This piece joins shin and foot in a hand-posed figure that weighs 3.1 N. One shape serves both feet. Datum: the ankle's pitch axis; y up, z forward.

- Shin fork: M3 screw on the axis, slot 3.08 mm wide, cheeks of 4.5 mm radius. The slot's roof has stop faces 45° ahead of and 20° behind vertical. Pitch: 30° toe up, 60° toe down.
- Foot: rolls ±20° on an M2 screw along z at y −10.5. Its front lug bears at z 10. The screw's 3.8 mm head, with 0.8 mm of washers, bears from z −4. The foot's flat top lies at y −13.7.
- Calf strut: 2.15 mm pin at y −2.5, z −10.2, in a slot 2.3 mm wide.
- Ankle guard: a 1.6 mm thread-forming screw from each side at y −7.1, z 3. Its keys, 2.6 × 7 mm, reach in to 4.3 mm from the middle.
- Pitch must hold 0.16 N m.
- 300 a year.

Two crossing axes, four neighbours and 300 pieces a year point to one piece of PA12, printed in a powder bed.

The upper end is a tongue 3 mm thick and 9 mm across, which leaves 0.04 mm on each side in the fork. With a mean radius of 3.1 mm and friction of 0.25, 0.16 N m needs about 103 N from the screw. The tongue's own stop faces stand at 75° ahead and 80° behind, so they meet the roof after 30° and 60°.

The lower end is a barrel for the roll. Its underside rises at 20° to each side, and these slopes land on the foot's flat top as stops. A recess 0.8 mm deep at the back holds the washers.

A lug 2 mm thick takes the calf strut. Grooves 2.8 mm wide in both flanks take the guard's keys, so that its screws needn't carry the side loads. The block is symmetric, so it fits either foot.

The part in FreeCAD (millimetres):

```python
"""Ankle block. Pitches in the fork, carries the calf strut's foot, and is the barrel on which the foot rolls."""

from math import atan2, cos, degrees, hypot, radians, sin
import FreeCAD as App
import Part
from FreeCAD import Vector


def both(half):
    """The span from -half to half."""
    return (-half, half)


ROLL_Y = -10.5
ANKLE_PITCH = (-30, 60)
ANKLE_ROLL = both(20)
GAP = 0.2  # between printed faces that pass each other
LEAD = 0.3  # lead-in of bores and tongues
M2_HOLE = 2.2
M3_HOLE = 3.2
TAPPER_PILOT = 1.25
WAVE_T = 0.5
SMALL_WASHER_D = 4.5
SMALL_WASHER_T = 0.3
SMALL_WAVE_POCKET = SMALL_WASHER_D + GAP
SMALL_STACK_T = WAVE_T + SMALL_WASHER_T
PIN_D = 2.15
ELBOW_TONGUE = 1.5
CALF_FOOT = (-2.5, -10.2)
ANKLE_R, ANKLE_ROOF = 4.5, (-20, 45)  # the roof of the fork's slot, whose two faces end the pitch
ANKLE_BODY = [(-4.9, -4), (-4.9, 3), (-3.6, 6), (-6.5, 10), (-13.5, 10), (-13.5, -4)]
ANKLE_BODY_HALF, ROLL_R = 5, 3.2
ANKLE_PILOT, ANKLE_KEY, ANKLE_KEY_X = (-7.1, 3), (2.6, 7), 4.3  # the ankle guard's two screws; its keys' width and length, and their grooves' floor
ROLL_SEAT = -4
LUG_R = 2.3
LUG_HALF = 1
ORIGIN, FAR = (0, 0), 100
THROUGH = both(FAR)


def polar(centre, along, angle, across=0):
    """The point so far along a ray from centre, and so far to its left."""
    c, s = cos(radians(angle)), sin(radians(angle))
    return (centre[0] + along * c - across * s, centre[1] + along * s + across * c)


def inset(outline, by):
    """The outline with every edge moved inward."""
    turn = 1 if sum(a[0] * b[1] - b[0] * a[1] for a, b in zip(outline, outline[1:] + outline[:1])) > 0 else -1
    moved = []
    for before, point, after in zip(outline[-1:] + outline[:-1], outline, outline[1:] + outline[:1]):
        a = Vector(point[0] - before[0], point[1] - before[1], 0).normalize()
        b = Vector(after[0] - point[0], after[1] - point[1], 0).normalize()
        mitre = Vector(-a.y - b.y, a.x + b.x, 0) * (turn * by / (1 + a.dot(b)))
        moved.append((point[0] + mitre.x, point[1] + mitre.y))
    return moved


def profile(at, outline):
    """A closed outline of (y, z) at that x."""
    return Part.makePolygon([Vector(at, y, z) for y, z in outline + outline[:1]])


def pad(outline, span, bevel=0):
    """An outline extruded along x, its edges bevelled at both ends."""
    if not bevel:
        return Part.Face(profile(span[0], outline)).extrude(Vector(span[1] - span[0], 0, 0))
    levels = [(span[0], bevel), (span[0] + bevel, 0), (span[1] - bevel, 0), (span[1], bevel)]
    return Part.makeLoft([profile(at, inset(outline, by)) for at, by in levels], True, True)


def block(box):
    corner = Vector(*(lo for lo, hi in box))
    return Part.makeBox(*(hi - lo for lo, hi in box), corner)


def hole(axis, centre, d, span=THROUGH):
    if axis == "x":
        base, along = Vector(span[0], centre[0], centre[1]), Vector(1, 0, 0)
    else:
        base, along = Vector(centre[0], centre[1], span[0]), Vector(0, 0, 1)
    return Part.makeCylinder(d / 2, span[1] - span[0], base, along)


def lug(eye, root, span, r=LUG_R):
    """An arm from its root, round about the eye at its end."""
    angle = degrees(atan2(root[1] - eye[1], root[0] - eye[0]))
    length = hypot(root[0] - eye[0], root[1] - eye[1])
    corners = [polar(eye, 0, angle, r), polar(eye, length, angle, r), polar(eye, length, angle, -r), polar(eye, 0, angle, -r)]
    points = [Vector(span[0], y, z) for y, z in corners]
    tip = Vector(span[0], *polar(eye, -r, angle))
    wire = Part.Wire([Part.makePolygon(points), Part.Arc(points[3], tip, points[0]).toShape()])
    return Part.Face(wire).extrude(Vector(span[1] - span[0], 0, 0))


def sweep_room(centre, toward, travel, half, span, near, far=FAR):
    """The room that a bar takes as it swings about centre through its travel.
    The bar points toward that angle, is 2 half wide, and reaches from near to far."""
    lo, hi = toward + travel[0], toward + travel[1]

    def at(point):
        return Vector(point[0], point[1], span[0])

    rim = [at(polar(centre, far, lo, -half)), at(polar(centre, hypot(far, half), (lo + hi) / 2)), at(polar(centre, far, hi, half))]
    inner = [at(polar(centre, near, hi)), at(polar(centre, near - GAP, (lo + hi) / 2)), at(polar(centre, near, lo))]
    wire = Part.Wire([
        Part.Arc(*rim).toShape(),
        Part.makePolygon([rim[2], at(polar(centre, near, hi, half)), inner[0]]),
        Part.Arc(*inner).toShape(),
        Part.makePolygon([inner[2], at(polar(centre, near, lo, -half)), rim[0]]),
    ])
    return Part.Face(wire).extrude(Vector(0, 0, span[1] - span[0]))


def leaf(r, half):
    """A hinge's disc about the x axis, with a lead-in round both faces."""
    outline = [(0, -half), (r - LEAD, -half), (r, LEAD - half), (r, half - LEAD), (r - LEAD, half), (0, half)]
    wire = Part.makePolygon([Vector(x, radius, 0) for radius, x in outline + outline[:1]])
    return Part.Face(wire).revolve(Vector(0, 0, 0), Vector(1, 0, 0), 360)


front, rear = ANKLE_ROOF[1] - ANKLE_PITCH[0], ANKLE_ROOF[0] - ANKLE_PITCH[1]
ankle = pad(ANKLE_BODY, both(ANKLE_BODY_HALF), 0.9)
ankle = ankle.cut(sweep_room((0, ROLL_Y), 270, ANKLE_ROLL, 9, THROUGH, near=ROLL_R))
tongue = pad([ORIGIN, polar(ORIGIN, 5.8, front), (-4.2, 7), (-6, 7), (-6, -3.6), (-3, -5.4), polar(ORIGIN, 5.4, rear)], both(ELBOW_TONGUE))
for piece in (tongue, leaf(ANKLE_R, ELBOW_TONGUE), lug(CALF_FOOT, (-0.6, 0), both(LUG_HALF), LUG_R - GAP)):
    ankle = ankle.fuse(piece).removeSplitter()

cuts = [
    hole("x", ORIGIN, M3_HOLE),
    hole("x", CALF_FOOT, PIN_D + GAP),
    hole("x", ANKLE_PILOT, TAPPER_PILOT),
]
groove = [ANKLE_PILOT[0] + y for y in both(ANKLE_KEY[0] / 2 + 0.1)]
for span in ((ANKLE_KEY_X, FAR), (-FAR, -ANKLE_KEY_X)):
    cuts.append(block((span, groove, (ANKLE_PILOT[1] - ANKLE_KEY[1] / 2 - GAP, FAR))))
cuts.append(hole("z", (0, ROLL_Y), M2_HOLE))
cuts.append(hole("z", (0, ROLL_Y), SMALL_WAVE_POCKET, (-FAR, ROLL_SEAT + SMALL_STACK_T)))
for piece in cuts:
    ankle = ankle.cut(piece)

result = ankle.removeSplitter()
Part.show(result)
```
